This is the tube of a clamp's hydraulic cylinder: 63 mm bore, 600 mm stroke. 600 a year.

Distances run from the end that is welded to the base.

- Base: a 62.9 mm spigot enters 4 mm; its outside is 76 mm across, bevelled for a full-depth weld.
- Piston: 30 mm long, starting at 4 mm.
- Gland: nose at 634 mm, 52 mm across for 14 mm; then a sealing land of 63.92 mm with an O-ring; then an M68 × 1.5 thread from 669 to 684 mm. Its 76 mm flange seats at 687 mm.
- Oil port: 7 mm bore at 641 mm, through a welded boss 24 mm across.
- Room: 44 mm radius under a cover.
- Oil at up to 180 bar; the piston hits the gland with up to 43.6 kN.

Honed tube in S355 gives a finished bore and welds well, so only the ends need turning. With 76 mm outside the wall is 6.5 mm, and 180 bar makes 18 × 63 / 13 = 87 MPa in it.

The gland end is bored to 64 mm for the O-ring, with a 2 mm ramp down to the bore. I bore it after the port boss is welded on, because the weld would pull a finished seat out of round. A 4 mm cone leads the O-ring in past the thread.

The thread ends in a relief of 68.4 mm. That is the thinnest ring, 862 mm², and 43.6 kN makes 51 MPa there.

The boss stands in a 24.5 mm flat-bottomed seat, which leaves 3.5 mm of wall and about 165 MPa at 180 bar.

At the base end a bevel 5.5 mm deep lets the weld go right down to the spigot.

CAD program (OpenSCAD, mm):

```openscad
// Barrel.

$fn = 96;

bore = 63;
barrel_d = 76;
stroke = 600;
base_l = 36;
spigot_l = 4;
weld_prep = 3;
weld_root_d = bore + 2;  // the barrel's seam is welded right through, onto the spigot
piston_at = base_l + spigot_l;
piston_l = 30;
gland_at = piston_at + piston_l + stroke;
gland_thread_d = 68;
gland_flange_at = 53;
barrel_l = gland_at + gland_flange_at - base_l;
barrel_thread_l = 19;
barrel_relief_l = 4;
barrel_relief_d = 68.4;
barrel_lead_l = 4;
barrel_lead_d = 65.4;
barrel_seat_d = 64;  // the gland's seat is bored once the port boss is welded on
barrel_ramp_l = 2;
head_port_at = gland_at + 7;
boss_l = 20;
boss_seat = 35.5;
boss_seat_d = 24.5;
way_d = 7;
eps = 0.01;

// The flat on a cylinder that a port boss stands on.
module port_seat(at) {
    translate([boss_seat, 0, at]) rotate([0, 90, 0]) children();
}

r = barrel_d / 2;
thread_end = barrel_l - barrel_thread_l;
relief = thread_end - barrel_relief_l;
profile = [
    [bore / 2, 0],
    [weld_root_d / 2, 0],
    [r, weld_prep],
    [r, barrel_l],
    [gland_thread_d / 2, barrel_l],
    [gland_thread_d / 2, thread_end],
    [barrel_relief_d / 2, thread_end],
    [barrel_relief_d / 2, relief],
    [barrel_lead_d / 2, relief],
    [barrel_seat_d / 2, relief - barrel_lead_l],
    [barrel_seat_d / 2, gland_at - base_l + barrel_ramp_l],
    [bore / 2, gland_at - base_l],
];

module barrel() {
    difference() {
        rotate_extrude() polygon(profile);
        port_seat(head_port_at - base_l) {
            cylinder(d = boss_seat_d, h = boss_l);
            translate([0, 0, -boss_l]) cylinder(d = way_d, h = boss_l + eps);
        }
    }
}

barrel();
```
